A milled aluminium gear block is open on its outer side, where two mitre gears are fitted. We want that side closed against acid mist and fingers, and easy to open for greasing. Two go into each unit, 80 a year.

The block's outer face is 100 mm wide and 74 high. Taking the middle of its lower edge as datum, M4 threads, 7.5 mm deep, lie at ±43 mm across, at 8 and 67 mm height. The gear pocket and two screw pockets lie between them. Operators brush past this face while they turn the handwheel above, so nothing should catch a sleeve. There is no load apart from a hand leaning on it. It should match the block in look.

A flat lid the size of the face is enough. I mill it from 6061 plate, 100 × 74 × 4 mm, and anodise it like the block, so that both look alike and lid and block make no galvanic pair in the damp air.

The thickness comes from the screws. Heads that cannot catch a sleeve have to be countersunk, and an M4 head needs a cone 9 mm across, 2.2 mm deep in a 4.5 mm hole. In 4 mm plate that leaves 1.8 mm under the cone; thin sheet would leave nothing to clamp. The plate is also stiff enough to lie flat between four screws and close the pockets without a rib. The holes are 7 mm from the sides, which keeps the cones clear of the edge. There is no seal groove, so it keeps out splashes and dirt but is not gas-tight.

CAD program (CadQuery, mm):

```python
"""Drive cover. It lies against the block at x = 0, and +x points outward. Its lower edge is at z = 2, so each z is 2 more than the height above that edge."""

import cadquery as cq

CLEARANCE = {4: 4.5, 5: 5.5, 6: 6.6, 8: 9, 10: 11}
BLOCK_W = 100
BLOCK_TOP = 76
DRIVE_COVER_T = 4
DRIVE_SLOPE = (23, 2)
BOTH = (-1, 1)
DRIVE_COVER_SCREWS = [(s * 43, z) for s in BOTH for z in (10, 69)]

cover = (
    cq.Workplane("XY", origin=(0, 0, DRIVE_SLOPE[1]))
    .box(DRIVE_COVER_T, BLOCK_W, BLOCK_TOP - DRIVE_SLOPE[1], centered=(False, True, False))
    .faces(">X")
    .workplane(origin=(DRIVE_COVER_T, 0, 0))
    .pushPoints(DRIVE_COVER_SCREWS)
    .cskHole(CLEARANCE[4], 2.24 * 4, 90)
)

result = cover
```
